Inside a robot's forearm, two cables twist as the wrist rolls. This part holds the rubber grip at the end of their free length.
- The grip's neck needs a 37 mm hole in a wall 6 mm thick. Its flange is 43 mm across.
- Two pillars carry the part. Their M6 threads lie 56 mm apart, one each side of the grip's centre. The screw heads, 10 mm across, lie on the same side as the grip's flange.
- It goes in through a round mouth of 72 mm.
- The cables tug with 30 N at most.
- The place is dry and closed. One per robot, 100 a year.

Everything here sits round one centre, so a flat ring does the job. The wall thickness that the grip needs, 6 mm, is far more than 30 N asks for, and plain S235 is enough.

The outside is 69 mm. That passes the 72 mm mouth with 1.5 mm to spare all round and still covers the screw heads, which reach out to 66 mm. Inward, the heads stay 1.5 mm clear of the grip's flange. The two 6.6 mm holes leave about 3 mm of metal to the rim and 6 mm to the middle hole.

The ring and its 37 mm hole are laser-cut, and the screw holes are drilled. Tumbling breaks the edges so that they can't cut the rubber, and zinc plating is enough protection in a closed space.

The model, in CadQuery:

```python
"""Lead holder."""

import math
import cadquery as cq

CLEAR = {3: 3.4, 4: 4.5, 5: 5.5, 6: 6.6, 8: 9, 10: 11, 12: 13.5, 16: 17.5}


def polar(r, angle):
    return r * math.cos(math.radians(angle)), r * math.sin(math.radians(angle))


def circle_of(count, d, first=0):
    return [polar(d / 2, first + 360 * k / count) for k in range(count)]


J4_TUBE_D = 35
LEAD_PILLAR_POINTS = circle_of(2, 56, 90)
LEAD_HOLDER = (69, 6)
LEAD_GRIP_D = J4_TUBE_D + 2

holder = (
    cq.Workplane("XY")
    .circle(LEAD_HOLDER[0] / 2)
    .circle(LEAD_GRIP_D / 2)
    .pushPoints(LEAD_PILLAR_POINTS)
    .circle(CLEAR[6] / 2)
    .extrude(LEAD_HOLDER[1])
)

result = holder
```
